Five equal card boxes are stacked into a cabinet; this is a box's left wall, 145 mm high. Datum: outer face at half height; x inward, y rearward from the cabinet's front.

- Above and below lie 20 x 10 mm bars, y = 50.5 to 472.5. M5 screws at x = 11, y = 66 and 455 come down from the box above and must find thread in this wall's top. Its own go down through its foot.
- Shelves and braces lie inside top and bottom, with 4.2 mm holes at x = 11, y = 88, 240 and 376.
- A corner post, 9.5 thick, covers y = 5 to 50, z = -72 to 82. Two M3 screws enter it from inside at y = 43, z = -45 and 55. Card fronts start at x = 11.9; line the post's whole height.
- A rear plate seats at y = 473, with M4 screws at x = 11, z = ±52.5.

The lowest wall carries 300 N. Admit some air; no slot wider than 4 mm. The boxes hold 400 V mains, and this wall is earthed through its screws and the rivets in the 4.2 mm holes. 1,000 a year.

Everything meets this wall at its edges, so it is a sheet with flanges: 1.5 mm DC01, laser cut, five bends, powder coated. The seats of screws, nuts and rivets are masked and stay bare, since paint there would cut the wall off from earth.

Top, bottom and rear edges turn in by 20 mm, as wide as the bars, and give flat seats for bars, shelves and rear plate. The flanges also keep the thin wall straight under the 300 N. They stop 3.2 mm short of the corners, so the bends do not collide.

At y = 50 the sheet steps in by 9.5 mm, so the post lies flush with the wall. Behind it the sheet takes x = 9.5 to 11, which leaves 0.9 mm to the card fronts. This lining is 153.8 mm high and so runs past the 10 mm bar.

The top flange has 6.4 mm holes for press-in M5 nuts, the bottom one 5.5 mm clearance holes. The rear flange takes M4 nuts. Two columns of eleven slots, 7 x 2.5 mm, admit air.

The model, in CadQuery:

```python
"""Left side panel."""

import cadquery as cq

WIDTH, DEPTH = 328, 475
HALF = WIDTH / 2
SHEET, PLATE = 1.5, 2  # the two gauges; each is bent with an inside radius of its thickness
RELIEF = 2 * SHEET + 0.2  # a flange stops this short of a corner
REAR_Y = DEPTH - PLATE  # the seat of the rear panels
CLEAR = {3: 3.4, 4: 4.5, 5: 5.5, 6: 6.6, 8: 9}  # ISO 273 medium
CLINCH_HOLE = {3: 4.2, 4: 5.4, 5: 6.4, 6: 8.7}
RIVET_HOLE = 4.2
TIER_H = 155
BAND_H = 10
PANEL_H = TIER_H - BAND_H
MID_Z = PANEL_H / 2
FLANGE = 20
PANEL_Y = 50
POST_W = 9.5
SEAM = 1.2  # between fronts, posts or rear panels that stand above each other
LINING_Y = 8
POST_SCREW_Y, POST_SCREW_PITCH = 43, 100
BOLT_X, STACK_BOLT_Y, PLATE_RIVET_Y = 153, (66, 455), (88, 240)
REAR_SCREW_PITCH = 105
TIE_BAR_Y = 376
RIVET_Y = (*PLATE_RIVET_Y, TIE_BAR_Y)
SIDE_SLOT, SIDE_SLOT_PITCH, SIDE_SLOT_Y = (7, 2.5), 11.4, (88, 450)
SIDE_SLOT_CUSP = (0, 2, 5, 10, 17, 25, 17, 10, 5, 2, 0)

# Origin: its outer face, at half height.
bolt_x = HALF - BOLT_X


def at_inner_face(edge):
    return abs(edge.Center().x - SHEET) < 0.01


# The web with its top and bottom flanges
flanges = (
    cq.Workplane("XZ", origin=(0, REAR_Y - RELIEF, 0))
    .polyline([
        (FLANGE, -MID_Z), (0, -MID_Z), (0, MID_Z), (FLANGE, MID_Z),
        (FLANGE, MID_Z - SHEET), (SHEET, MID_Z - SHEET),
        (SHEET, SHEET - MID_Z), (FLANGE, SHEET - MID_Z),
    ])
    .close()
    .extrude(REAR_Y - PANEL_Y - 2 * RELIEF)
    .edges("|Y").filter(at_inner_face).fillet(SHEET)
    .edges("|Y").edges("<X").fillet(2 * SHEET)
)

# The web with the step and lining at its front, and its rear flange
ends = (
    cq.Workplane("XY", origin=(0, 0, RELIEF - MID_Z))
    .polyline([
        (POST_W, LINING_Y), (POST_W, PANEL_Y), (0, PANEL_Y), (0, REAR_Y), (FLANGE, REAR_Y),
        (FLANGE, REAR_Y - SHEET), (SHEET, REAR_Y - SHEET), (SHEET, PANEL_Y + SHEET),
        (POST_W + SHEET, PANEL_Y + SHEET), (POST_W + SHEET, LINING_Y),
    ])
    .close()
    .extrude(2 * (MID_Z - RELIEF))
    .edges("|Z").filter(at_inner_face).fillet(SHEET)
    .edges("|Z").edges("<X").fillet(2 * SHEET)
    .edges(cq.selectors.NearestToPointSelector((POST_W, PANEL_Y, 0))).fillet(SHEET)
    .edges(cq.selectors.NearestToPointSelector((POST_W + SHEET, PANEL_Y + SHEET, 0))).fillet(2 * SHEET)
)

# The lining of the corner post runs on past the band.
lining = (
    cq.Workplane("XY")
    .box(SHEET, PANEL_Y - RELIEF - LINING_Y, TIER_H - SEAM, centered=(False, False, True))
    .translate((POST_W, LINING_Y, BAND_H / 2))
)

panel = flanges.union(ends).union(lining)

# Side slots
slot_points = []
for row, shift in enumerate(SIDE_SLOT_CUSP):
    z = (row - len(SIDE_SLOT_CUSP) // 2) * SIDE_SLOT_PITCH
    slot_points += [(SIDE_SLOT_Y[0] + shift, z), (SIDE_SLOT_Y[1] - shift, z)]
panel = panel.cut(cq.Workplane("YZ").pushPoints(slot_points).slot2D(*SIDE_SLOT).extrude(SHEET))

# Stack bolts: clinch nuts in the top flange, clearance in the bottom one
stack_bolts = cq.Workplane("XY").pushPoints([(bolt_x, y) for y in STACK_BOLT_Y])
panel = panel.cut(stack_bolts.circle(CLINCH_HOLE[5] / 2).extrude(MID_Z))
panel = panel.cut(stack_bolts.circle(CLEAR[5] / 2).extrude(-MID_Z))

# Rivets, through both flanges
panel = panel.cut(
    cq.Workplane("XY", origin=(0, 0, -MID_Z))
    .pushPoints([(bolt_x, y) for y in RIVET_Y])
    .circle(RIVET_HOLE / 2)
    .extrude(PANEL_H)
)

# Post screws
panel = panel.cut(
    cq.Workplane("YZ")
    .pushPoints([(POST_SCREW_Y, BAND_H / 2 + side * POST_SCREW_PITCH / 2) for side in (-1, 1)])
    .circle(CLEAR[3] / 2)
    .extrude(FLANGE)
)

# Rear screws
panel = panel.cut(
    cq.Workplane("XZ", origin=(0, REAR_Y, 0))
    .pushPoints([(bolt_x, side * REAR_SCREW_PITCH / 2) for side in (-1, 1)])
    .circle(CLINCH_HOLE[4] / 2)
    .extrude(SHEET)
)

result = panel
```
